- Roof over a carrier's chain drive; it keeps dirt off the chain and fingers out.
- Datum: a 12 mm thick upright plate, its inner face x = 0, its top edge z = 0, and the driven axle's centre y = 0.
- M5 threads in the plate's top edge at x = 6, y = 65 and 145.
- The case's outer wall has its outer face at x = 58 and ends at z = −3. It has a 36 mm wide slot at y = 0, open at the top, for the 30 mm axle, whose centre is at z = −97. The slot above the axle must be covered.
- Frame tubes limit the room: faces at x = 64, y = −36 and y = 195. The first two tubes lie above z = 0, the third below it with its top at z = 0.
- The axle's bearing is outside the case. Its turning ring, 44 mm in diameter, starts at x = 63.8.
- Chain and tensioner stay below z = −2. The chain reaches from y = −40 to 199.
- No load but a knock; wet.
- 300 a year.

The roof and the cover over the slot can be one piece: a 1.5 mm DC01 sheet with a single bend. It lies on the plate's top edge, held by two M5 screws through 5.5 mm holes, and turns down outside the case's wall with 1.75 mm between them. Water that runs off this side therefore drips outside.

Along most of its length the turned-down edge is a lip of about 12 mm, which stiffens the roof. Over the slot it becomes a tab, 70 mm wide, from y = −34 to 36, so it overlaps the slot by 16 mm or more each side. The tab ends at z = −80, 2 mm above the axle.

The roof is 239 mm long. It starts 2 mm from one frame tube, and its flat runs on to y = 205, 10 mm over the other tube's top. The lip ends at y = 188, 7 mm before that tube. If the flat ended there too, water and dirt would fall through a 7 mm slit onto the chain, which reaches y = 199. Beyond the lip the flat is only as wide as the case, to x = 58. So it stops short of the bend, and leaves 6 mm to the side tube for the weld between the two tubes. On the 7 mm without a lip, a little water can still run in over the case's wall. The frame's designer is asked to keep any weld between plate and tube below their tops, so that the roof lies flat. The 2 mm slit is play for fitting the roof, and still lets in a little water. Its outer face clears the side tube by 2.75 and the bearing's turning ring by 2.55. Nothing loads it, so thin sheet is enough.

The part in build123d (millimetres):

```python
"""Chain guard. The roof of the chain's case, with a tab over the axle's slot in the case's outer wall. The brief's datum is at (116, -660, 205) here."""

import math
from build123d import *

SIDES = (1, -1)
TUBE = 40
CROSS_Z = 165
LONG_Z = CROSS_Z + TUBE
PLATE = 12
PIPE_D = 51
LIFT = 8
ROLLER_D = 130
RAIL_AXLE_D = 30
RAIL_AXLE_Z = PIPE_D - LIFT + ROLLER_D / 2
RAIL_MOTOR_X = 116
BELLY_W = 348
BELLY_T = 1.5
GUARD_X, GUARD_Z, GUARD_YS, GUARD_SCREW_YS = BELLY_W / 2 + 2.5, LONG_Z, (-694, -472), (-595, -515)
ROOF_END = -455  # the flat ends 10 past the face of the frame tube at y = -465
CLEAR = {3: 3.4, 4: 4.5, 5: 5.5, 6: 6.6, 8: 9, 10: 11, 14: 16}
X, Y, Z = Vector(1, 0, 0), Vector(0, 1, 0), Vector(0, 0, 1)
CUT = Mode.SUBTRACT


def sketch(corners, plane=Plane.XY):
    """A face through corners (u, v), or (u, v, radius) where the corner is round."""
    runs = []
    for before, here, after in zip([corners[-1], *corners], corners, [*corners[1:], corners[0]]):
        p = Vector(*here[:2])
        a, b = (Vector(*before[:2]) - p).normalized(), (Vector(*after[:2]) - p).normalized()
        r, half = here[2] if len(here) > 2 else 0, math.radians(a.get_angle(b)) / 2
        runs.append([p + a * (r / math.tan(half)), p + (a + b).normalized() * (r / math.sin(half) - r), p + b * (r / math.tan(half))] if r else [p])
    edges = []
    for run, following in zip(runs, [*runs[1:], runs[0]]):
        if len(run) == 3:
            edges.append(Edge.make_three_point_arc(*run))
        if (following[0] - run[-1]).length > 1e-6:
            edges.append(Edge.make_line(run[-1], following[0]))
    return plane * Face(Wire(edges))


def prism(corners, plane, start, end, mode=Mode.ADD):
    """Extrudes a sketch along its plane's normal."""
    extrude(sketch(corners, plane.offset(start)), end - start, dir=plane.z_dir, mode=mode)


def folded(line, t, r):
    """The section of a sheet whose middle follows the line, with inner bend radius r."""
    points = [Vector(*p) for p in line]
    normals = [Z.cross((b - a).normalized()) for a, b in zip(points, points[1:])]
    faces = []
    for side in SIDES:
        face = []
        for p, a, b in zip(points, [normals[0], *normals], [*normals, normals[-1]]):
            q, turn = p + (a + b) * (side * t / 2 / (1 + a.dot(b))), a.cross(b).Z
            face.append((q.X, q.Y, 0 if abs(turn) < 1e-9 else r if turn * side > 0 else r + t))
        faces.append(face)
    return faces[0] + faces[1][::-1]


def block(xs, ys, zs, mode=Mode.ADD):
    with Locations([tuple(sum(v) / 2 for v in (xs, ys, zs))]):
        Box(*(abs(v[1] - v[0]) for v in (xs, ys, zs)), mode=mode)


def about(size, at=0):
    return at - size / 2, at + size / 2


def pegs(spots, way, d, length, mode=Mode.ADD):
    with Locations([Plane(spot, z_dir=way) for spot in spots]):
        Cylinder(d / 2, length, align=(Align.CENTER, Align.CENTER, Align.MIN), mode=mode)


def holes(spots, way, d, depth):
    pegs(spots, way, d, depth, CUT)


FRONT = Plane((0, 0, 0), X, -Y)  # u = x, v = z, normal toward -y

with BuildPart() as part:
    top, tab = GUARD_Z + BELLY_T / 2, GUARD_YS[0] + 70
    prism(folded([(RAIL_MOTOR_X - 4, top), (GUARD_X, top), (GUARD_X, RAIL_AXLE_Z + RAIL_AXLE_D / 2 + 2)], BELLY_T, BELLY_T), FRONT, -GUARD_YS[1], -GUARD_YS[0])
    block(about(4, GUARD_X), (tab, GUARD_YS[1]), (0, GUARD_Z - 12), CUT)
    block((RAIL_MOTOR_X - 4, BELLY_W / 2), (GUARD_YS[1], ROOF_END), (GUARD_Z, GUARD_Z + BELLY_T))  # over the tube's top, and clear of the bend
    holes([(RAIL_MOTOR_X + PLATE / 2, y, GUARD_Z) for y in GUARD_SCREW_YS], Z, CLEAR[5], BELLY_T)

result = part.part
```
